Design a propeller blade for a cargo drone. The rotor has two blades and turns anticlockwise seen from above. It lifts 63 N at 2,600 rpm in hover, for no more than 2.1 N m, and 126 N at 3,700 rpm in gusts. The tip may reach 400 mm from the shaft.

Each blade swings by 90° either way on a steel sleeve, 7.97 mm across, 25 mm from the shaft. It sits between two flat hub faces 10 mm apart. Two shims and a disc spring take 1.6 mm of that and press on it with 140 N. The hub's core comes within 11.3 mm of the pivot.

Rain, sun, grit and the odd knock are normal, and technicians replace single blades in the field. Blades of one rotor must match closely in mass. 480 a year of this hand.

A twisted blade, alike every time and replaced when knocked, calls for moulding; 480 a year carries the mould. PA6 with 30% glass is tough and stiff enough at this size. But it takes up about 2% of water from normal air, some 1 g a blade, so a dry spare would not match its partner. Blades are conditioned before they are weighed, and paired within 0.1 g; a single spare must come as close to the blade that stays.

The root is a disc of 11 mm radius, 8.4 mm thick, which fills the gap left by shims and spring and clears the core by 0.3 mm. Its eye is 8.2 mm, free on the sleeve.

Seen from above, the blade is widest 110 mm from the shaft, with 56 mm at 13° of pitch. It narrows to 11 mm at 8° at the tip, where speed is highest. Thickness falls from 8 mm at the shank to 1.3 mm. Edges are 0.8 mm, so that they fill.

Solid, the thick root would sink and hold voids. Eight blind holes round the eye and three 2.4 mm slots under the shank thin the walls and leave ribs of full depth. All open downward with draft, so the mould needs no slides. I estimate 30 MPa in the shank at full thrust, to be tested.

The part in build123d (millimetres):

```python
"""Anticlockwise blade. The origin is on the pivot's axis, 25 mm from the shaft, at half the root's thickness; x runs to the tip, +y leads, z is up."""

import functools
import math
from build123d import *

PIVOT_X = 25
PIVOT_D = 8
PROP_D, ROOT_R, ROOT_T, ROOT_END, EDGE, ROOT_BORE, GATE_FLAT = 800, 11, 8.4, 16, 0.8, PIVOT_D + 0.2, 12
CORING_TOP, CORING_W, CORING_R, CORING_PINS = 1.4, 2.4, 7.5, 8
CORING_SLOTS = [((9, -6), (66, -9)), ((11, 0), (66, -0.5)), ((9, 6), (66, 8))]
BLADE_L = PROP_D / 2 - PIVOT_X
BLADE_ROWS = [(9, 10.5, -10.5, 8, 0, 0.15), (30, 12, -13, 7.4, 2, 0.35), (55, 15, -25, 5.3, 8, 0.8), (85, 17, -39, 4.4, 13, 1), (150, 17, -35, 3.8, 13, 1),
              (230, 15, -28, 3, 11, 1), (310, 12, -20, 2.1, 9, 1), (355, 9, -12, 1.6, 8, 1), (BLADE_L, 5, -6, 1.3, 8, 1)]  # the shank bears 19 MPa in hover, 30 at full thrust
CAMBER = 0.005  # of the chord, for each degree of pitch; a rotor lifts 63 N at 2600 rpm and 2.1 N m, and twice that at 3700 rpm and 4.2 N m
MIN_Z = (Align.CENTER, Align.CENTER, Align.MIN)
CUT = Mode.SUBTRACT


def sin(a):
    return math.sin(math.radians(a))


def cos(a):
    return math.cos(math.radians(a))


def tan(a):
    return math.tan(math.radians(a))


def polar(r, a):
    return r * cos(a), r * sin(a)


def between(rows, at):
    """The row at a place, on curves through the rows that never overshoot them."""
    rates = [[(v - u) / (b[0] - a[0]) for u, v in zip(a, b)] for a, b in zip(rows, rows[1:])]
    slopes = [rates[0], *([2 * p * q / (p + q) if p * q > 0 else 0 for p, q in zip(a, b)] for a, b in zip(rates, rates[1:])), rates[-1]]
    k = min(max(sum(r[0] <= at for r in rows) - 1, 0), len(rows) - 2)
    h = rows[k + 1][0] - rows[k][0]
    t = (at - rows[k][0]) / h
    return [(1 + 2 * t) * (1 - t) ** 2 * a + t * (1 - t) ** 2 * h * p + t * t * (3 - 2 * t) * b + t * t * (t - 1) * h * q
            for a, b, p, q in zip(rows[k], rows[k + 1], slopes[k], slopes[k + 1])][1:]


def rod(d, z0, z1, places=((0, 0),), plane=Plane.XY, mode=Mode.ADD):
    with Locations(*[plane.location * Pos(x, y, min(z0, z1)) for x, y in places]):
        Cylinder(d / 2, abs(z1 - z0), align=MIN_Z, mode=mode)


def hole(d, z0, z1, places=((0, 0),), plane=Plane.XY):
    rod(d, z0, z1, places, plane, CUT)


BLADE_STATIONS = [BLADE_ROWS[0][0] + (BLADE_L - BLADE_ROWS[0][0]) * k / 24 for k in range(25)]


def aerofoil(x, spin):
    """Points of the camber line from leading to trailing edge, each with half the thickness there."""
    lead, trail, thick, pitch, full = between(BLADE_ROWS, x)
    points = []
    for k in range(9):
        s = (1 - cos(22.5 * k)) / 2
        y = lead + (trail - lead) * s
        camber = CAMBER * pitch * (lead - trail) * 4 * s * (1 - s)
        shape = (2.6 * math.sqrt(s) * (1 - s)) ** full if 0 < k < 8 else 0
        points.append((Vector(x, spin * y, y * tan(pitch) + camber), EDGE / 2 + (thick - EDGE) / 2 * shape))
    return points


def blade_curve(x, spin, side):
    """From leading to trailing edge: 1 is the upper face, -1 the lower, 0 the camber line."""
    points = [p + Vector(0, 0, side * half) for p, half in aerofoil(x, spin)]
    return Edge.make_spline(points, parameters=list(range(len(points))))


def blade_section(x, spin):
    upper, lower = blade_curve(x, spin, 1), blade_curve(x, spin, -1)
    return Wire([upper, Edge.make_line(upper @ 1, lower @ 1), lower, Edge.make_line(lower @ 0, upper @ 0)])


def blade_coring(spin):
    with BuildPart() as coring:
        with BuildSketch(Plane.XY.offset(CORING_TOP)):
            for ends in CORING_SLOTS:
                start, end = (Vector(x, spin * y) for x, y in ends)
                SlotCenterPoint((start + end) / 2, end, CORING_W)
            with PolarLocations(CORING_R, CORING_PINS, 180 / CORING_PINS):
                Circle(CORING_W / 2)
        extrude(amount=-ROOT_T, taper=-1)
    return coring.part


def blade_root():
    def section(z, less):
        with BuildSketch(Plane.XY.offset(z)) as sketch:
            with BuildLine():
                r = ROOT_R - less
                Polyline((0, r), (ROOT_END - 8 * less, r), (ROOT_END - 8 * less, -r), (0, -r))
                RadiusArc((0, -r), polar(r, 180 + GATE_FLAT), r)
                Line(polar(r, 180 + GATE_FLAT), polar(r, 180 - GATE_FLAT))
                RadiusArc(polar(r, 180 - GATE_FLAT), (0, r), r)
            make_face()
        return sketch.sketch
    with BuildPart() as root:
        loft([section(-ROOT_T / 2, 0.15), section(0, 0), section(ROOT_T / 2, 0.15)], ruled=True)
    return root.part


@functools.cache
def blade(spin):
    with BuildPart() as part:
        add(blade_root())
        add(Solid.make_loft([blade_section(x, spin) for x in BLADE_STATIONS]))
        add(blade_coring(spin), mode=CUT)
        hole(ROOT_BORE, -ROOT_T, ROOT_T)
    return part.part


result = blade(1)
```
